- Holds a loaded launch carriage until someone pulls a lanyard from behind; 200 a year, outdoors.
- Datum: its pivot, a fixed 8 mm pin. Forward and up are positive, mm.
- It swings in a slot 6.6 wide, whose floor is 14 below the pivot and ends 35 ahead.
- It holds a hardened roller 24 across, centred 48.5 ahead at pivot height, that pulls forward with 1,300 N. The roller can be pushed back 1.5.
- When the carriage comes back, the roller must lift the hook by itself.
- A spring 8 across pushes up with 12 N at 26 behind, 8 above.
- A 6 mm safety pin at 38 behind, 2.8 above must block any release.
- A plate on the carriage lies 52 above, from 3 to 41 ahead.
- Lanyard pull: at most 65 N. It must never slip open under load.

The tooth's face settles both safety and pull. I make it an arc centred 2.5 mm above the pivot, so the 1,300 N draws the hook home with 3.25 N·m. The lanyard sits 96 mm up, behind the carriage's plate. There the arc costs 34 N, the spring 3 N and friction on the pin about 8 N. That makes 45 N, and I allow up to 55 N.

The neck above the roller is the weak place. It is about 12 mm high and 6 mm thick, and the load passes 18 mm below its middle. That gives about 190 MPa, which mild steel could also carry. But the tooth runs on a hardened roller, so I take 450 HB wear plate, laser-cut, with the two holes drilled.

A 40 degree ramp lets the returning roller lift the tooth. The tail lies 0.2 mm above the safety pin, which blocks it. A heel meets the slot's floor after 21 degrees, when the tooth is clear of the roller.

The model, in FreeCAD:

```python
"""Latch hook. The model's x is forward and its y up from the pivot's axis; its thickness runs along z from 0. The names y and z in the code mean forward and up on the launcher. Its spring lays its belly on the slot's floor; it rides over the catch roller on its ramp; its heel meets the slot's floor when the lanyard lifts it (up to 55 N)."""

import FreeCAD as App
import Part
from FreeCAD import Vector
from math import cos, hypot, radians, sin, sqrt, tan

RAIL_TOP = -256
CATCH_BAR = (-125, -236)
CATCH_D = 24
LATCH_Y = -172
LATCH_T = 6
LATCH_BASE = (46, 81, 6)
LATCH_PIN = 8
LATCH_LIFT = 21
OVERDRAW = 1.5
LANYARD = (-8, 96)
LANYARD_HOLE = 5
UNDERCUT, TOOTH_DEPTH, TOOTH_R, TOOTH_RAMP = 2.5, 15, 3, 40  # the tooth is an arc about a point above the pivot, so the load draws it home
LATCH_TAIL = (-43, 6)
LATCH_SPRING_AT = (-26, 8)
LATCH_SPRING = {"wire": 0.9, "outer": 8, "active_coils": 9, "free_length": 32, "fitted_length": 26, "ends": "closed"}  # 12 N

reach, drop, a = CATCH_BAR[0] - LATCH_Y, CATCH_BAR[1] - RAIL_TOP - LATCH_BASE[2], radians(LATCH_LIFT)
heel = [(y * cos(a) - drop * sin(a), -y * sin(a) - drop * cos(a)) for y in (-14, -6)]
tooth, throat, (y, z) = hypot(reach + OVERDRAW, UNDERCUT) + CATCH_D / 2, CATCH_D / 2 + 0.5, LANYARD
root, tip = [(sqrt(tooth ** 2 - (height - UNDERCUT) ** 2), height) for height in (throat, -TOOTH_DEPTH)]
nose = tip[0] + (TOOTH_DEPTH + throat) / tan(radians(TOOTH_RAMP))
belly = [(6, -11), (12, -drop), (26, -drop), (33, 6), (40, throat)]
back = [(nose, throat), (nose, 18), (66, 26), (50, 27), (20, 19)]
lever = [(1, 19), (y + 4, z - 20), (y + 8, z + 8), (y - 8, z + 8), (y - 4, z - 20), (-14, 20)]
tail = [(LATCH_TAIL[0], LATCH_TAIL[1] + 8), LATCH_TAIL, (heel[0][0], LATCH_TAIL[1])]

outline = Part.makePolygon([Vector(*p, 0) for p in (tip, *back, *lever, *tail, *heel, *belly, root)])
tooth_face = Part.Arc(Vector(*root, 0), Vector(tooth, UNDERCUT, 0), Vector(*tip, 0)).toShape()
hook = Part.Face(Part.Wire(outline.Edges + [tooth_face])).extrude(Vector(0, 0, LATCH_T))

for corners, radius in (([tip], TOOTH_R), ([root, *back[:2], *tail[:2]], 2), ([*lever[2:4], *belly], 4), ([*back[2:], lever[0], lever[-1]], 8)):
    middles = [Vector(*corner, LATCH_T / 2) for corner in corners]
    edges = [e for e in hook.Edges if any(e.CenterOfMass.distanceToPoint(m) < 0.01 for m in middles)]
    hook = hook.makeFillet(radius, edges)

# the spring's seat
seat = LATCH_SPRING["outer"] + 1
hook = hook.cut(Part.makeBox(seat, 4, LATCH_T, Vector(LATCH_SPRING_AT[0] - seat / 2, LATCH_SPRING_AT[1] - 4, 0)))

for place, d in (((0, 0), LATCH_PIN + 0.1), (LANYARD, LANYARD_HOLE)):
    hook = hook.cut(Part.makeCylinder(d / 2, LATCH_T, Vector(*place, 0)))

result = hook
Part.show(result)
```
